- Carries the outlets for examination devices on a cut corner of a cart's rear housing.
- Datum: middle of the housing's window, seen from outside; u right, v up.
- The window is 92 x 92 mm, with M3 nuts at u, v = ±50. The flat round it is 129 mm wide and reaches from v = -63 to 60.
- To be mounted: two mains outlets (cut-out 32 x 25, bezel 36 x 30), a rocker switch (13 x 19, bezel 16 x 22), a breaker with a 12 mm neck and 15 mm head, and a 6 mm equipotential pin.
- Outlets and switch snap in; their catches sit 1.52 mm behind the bezel.
- The panel needs its own M5 earth connection.
- Plugs are pushed and pulled daily. 300 a year.

The snap catches settle the gauge: 1.52 mm sheet. In DC01 steel it also takes a pressed-in earth stud and matches the job of a touchable metal part near mains. One flat laser-cut plate does it, with no bends.

At 112 x 110 mm it covers the window and its four nuts and stays inside the flat. The M3 holes are 3.4 mm.

The outlets stand one above the other at u = -22, v = 22 and -16. That leaves 8 mm between their bezels. Breaker, switch and pin share the other column at u = 24, v = 28, -2 and -30. Every body stays within the 92 mm window behind. The stud's 5 mm hole is at (-2, -39), below the lower outlet and still inside the window, so a ring terminal and nut fit. The stud is pressed in before the plate is powder-coated. Its thread is masked, and so is a 12 mm circle round it on the inside, so that the earth terminal lies on bare zinc. Both faces are also masked over the outlines of the three snap-in bezels: two coats of about 0.07 mm would make the sheet 1.66 mm thick there, and the catches wouldn't latch. The sheet is bought electro-galvanised, so that the masked patches don't rust when the cart is wiped; that zinc is only some 0.003 mm thick on each face and is counted in the 1.52 mm.

The part in CadQuery (millimetres):

```python
"""Power panel."""

import cadquery as cq

THIN = 1.52
CLEAR = {2: 2.4, 2.5: 2.9, 3: 3.4, 4: 4.5, 5: 5.5, 6: 6.6, 8: 9}  # clearance holes
PANEL = (112, 110)
PANEL_HOLE = 50
OUTLETS_AT, BREAKER_AT, ROCKER_AT, PIN_AT = [(-22, 22), (-22, -16)], (24, 28), (24, -2), (24, -30)
PANEL_STUD_AT = (-2, -39)  # the power panel's earth
OUTLET_CUT = (32, 25)
ROCKER_CUT = (13, 19)

panel = (
    cq.Workplane("XY")
    .box(*PANEL, THIN, centered=(True, True, False))
    .edges("|Z")
    .fillet(3)
    .faces(">Z")
    .workplane(origin=(0, 0, 0))
    .rarray(2 * PANEL_HOLE, 2 * PANEL_HOLE, 2, 2)
    .circle(CLEAR[3] / 2)
    .pushPoints(OUTLETS_AT)
    .rect(*OUTLET_CUT)
    .pushPoints([ROCKER_AT])
    .rect(*ROCKER_CUT)
    .pushPoints([BREAKER_AT])
    .circle(12.2 / 2)
    .pushPoints([PIN_AT])
    .circle(6.2 / 2)
    .pushPoints([PANEL_STUD_AT])
    .circle(5 / 2)
    .cutThruAll()
)

result = panel
```
